Keeps walls and furniture away from the four propellers of a 137 g toy quadcopter. Datum: craft's centre, z = 0 at the body's seam.
- Rotors at x, y = ±88 mm, 135 mm across, with blades between z 23 and 33.
- Mounts on a round foot under each rotor: 15.5 mm across at the top, tapering to 15.05 mm at z −21.5. The arm's underside around it is at z −4.
- One 1.7 x 8 mm screw a foot, from below, 12.4 mm outboard of the rotor's axis.
- Must fit a tray 390 mm square.
- Goal: a drift into a wall at 1 m/s (69 mJ) without touching the blades. Every gram costs climb, so report what a light guard reaches.
- The owner can replace it with a screwdriver.
- 100,000 a year, from a mould that opens straight.

Every gram costs climb, so this is one PP moulding: a single 3.3 mm rail round all four rotors. It follows each rotor at 84 mm radius and dips inward between them. This takes 1.27 m of rail, where four closed rings would take 2.1 m. Over all it measures 347 mm, and the blade tips clear it by nearly 15 mm.

Three spokes a rotor, 50° apart, run out below the blades and curve up to the rail, about 9 mm from the tips. They stand on edge, 2.3 mm wide and 4.4 mm deep at the root where bending is greatest, and thin to 2.4 mm near the rail. Their ends flare into pads.

Collars with a 15.8 mm bore slip over the feet, and a lug on each takes the screw.

The guard falls short of the goal. I estimate that about 20 mJ bends a spoke into the blades, so it fends off light touches only.

The model, in build123d:

```python
"""Guard."""

import math
from build123d import *

ROTOR_XY = 88
ARM_R = ROTOR_XY * math.sqrt(2)
ARM_ANGLES = (315, 225, 135, 45)
PLAY = 0.1
ARM_DEPTH = 4
CLEAR_D = 2.1
HEAD_ROOM = 3.8
FOOT_D = 15.5
POD_SCREW_XS = (12.4, -24.5)
LOBE_R, RAIL_D, RAIL_Z = 84, 3.3, 34
SPOKE_W, SPOKE_ROOT, SPOKE_NECK = 2.3, 4.4, 2.4  # they stand on edge, and are deepest at the root
SPOKE_SECTION = ((0, -1), (0.6, -0.88), (0.92, -0.5), (1, 0), (0.92, 0.5), (0.6, 0.88), (0, 1))
SPOKE_FAN, SPOKE_KNEE, SPOKE_END = 50, 22, 82.2
SPOKE_FLARE_L, SPOKE_PAD = 3.5, (7, 2.2)
COLLAR_D, COLLAR_BORE, COLLAR_H, LUG_D = 18.2, FOOT_D + 0.3, SPOKE_ROOT + 0.2, 6.4
SPOKE_Z = -ARM_DEPTH - COLLAR_H / 2
GUARD_SEAT = -ARM_DEPTH - 1.8


def cos(angle):
    return math.cos(math.radians(angle))


def on_arm(k, r=0, across=0, z=0):
    """A place on arm k, with x pointing outward."""
    return Rot(0, 0, ARM_ANGLES[k]) * Pos(r, across, z)


def on_arms(r=0):
    return [on_arm(k, r) for k in range(4)]


def both_sides(half):
    """A closed outline from its half at +x."""
    return [*half, *((-x, y) for x, y in half[::-1] if x)]


def rod(d, z0, z1):
    return Solid.make_cylinder(d / 2, z1 - z0, Plane((0, 0, z0)))


def loop(points, z):
    return Wire([Edge.make_spline([Vector(x, y, z) for x, y in points], periodic=True, parameters=list(range(len(points) + 1)))])


def spoke_path(start):
    knee = Vector(SPOKE_KNEE, 0, SPOKE_Z)
    return Wire([Edge.make_line((start, 0, SPOKE_Z), knee), Edge.make_tangent_arc(knee, (1, 0, 0), (SPOKE_END, 0, RAIL_Z))])


def spoke(start):
    """A spoke along +x; it tapers beyond its knee, and its end flares into a pad on the rail's inner side."""
    path = spoke_path(start)
    knee, neck = (SPOKE_KNEE - start) / path.length, 1 - SPOKE_FLARE_L / path.length
    across = lambda t: Plane(path @ t, x_dir=(0, 1, 0), z_dir=path % t)
    sections = []
    for t in (neck * k / 12 for k in range(13)):
        depth = SPOKE_ROOT - (SPOKE_ROOT - SPOKE_NECK) * (max(t - knee, 0) / (neck - knee)) ** 2
        sections.append(across(t) * loop([(u * SPOKE_W / 2, v * depth / 2) for u, v in both_sides(SPOKE_SECTION)], 0))
    with BuildPart() as bar:
        with BuildSketch(across(neck - 0.01)):
            SlotOverall(SPOKE_W - PLAY, SPOKE_PAD[1] - 2 * PLAY)
        with BuildSketch(across(1)):
            SlotOverall(*SPOKE_PAD)
        loft()
        with BuildSketch(across(1)):
            SlotOverall(*SPOKE_PAD)
            split(bisect_by=Plane.XZ.reverse())
        revolve(axis=Axis(path @ 1, (0, 1, 0)), revolution_arc=180)
        add(Solid.make_loft(sections))
    return bar.part


waist = ROTOR_XY + math.sqrt(4 * LOBE_R ** 2 - ROTOR_XY ** 2)  # centre of the hollow arc between two lobes
touch, crest = (ROTOR_XY + waist) / 2, ROTOR_XY + LOBE_R * cos(45)
with BuildPart() as collar:
    for angle, start in ((-SPOKE_FAN, COLLAR_D / 2 - 0.8), (0, POD_SCREW_XS[0] + 2), (SPOKE_FAN, COLLAR_D / 2 - 0.8)):
        add(Rot(0, 0, angle) * spoke(start))
    with BuildSketch(Plane.XY.offset(SPOKE_Z)) as plan:
        Circle(COLLAR_D / 2)
        with Locations((POD_SCREW_XS[0] - 2, 0)):
            SlotCenterToCenter(4, LUG_D)
    extrude(amount=COLLAR_H / 2, both=True)
    add(rod(COLLAR_BORE, SPOKE_Z - COLLAR_H, 0), mode=Mode.SUBTRACT)
    chamfer(collar.edges().filter_by(GeomType.CIRCLE).filter_by(lambda e: abs(2 * e.radius - COLLAR_BORE) < 0.01).sort_by(Axis.Z)[-1], 0.3)
    with Locations((POD_SCREW_XS[0], 0)):
        add([rod(CLEAR_D, GUARD_SEAT, 0), rod(HEAD_ROOM, SPOKE_Z - COLLAR_H, GUARD_SEAT)], mode=Mode.SUBTRACT)
with BuildPart() as guard:
    with BuildLine() as rail:
        for angle in range(0, 360, 90):
            at = lambda x, y: Vector(x, y, RAIL_Z).rotate(Axis.Z, angle)
            ThreePointArc(at(touch, ROTOR_XY / 2), at(crest, crest), at(ROTOR_XY / 2, touch))
            ThreePointArc(at(ROTOR_XY / 2, touch), at(0, waist - LOBE_R), at(-ROTOR_XY / 2, touch))
    path = rail.wire()
    with BuildSketch(Plane(path @ 0, x_dir=(0, 0, 1), z_dir=path % 0)):
        Circle(RAIL_D / 2)
    sweep(path=path)
    with Locations(on_arms(ARM_R)):
        add(collar.part)

result = guard.part
```
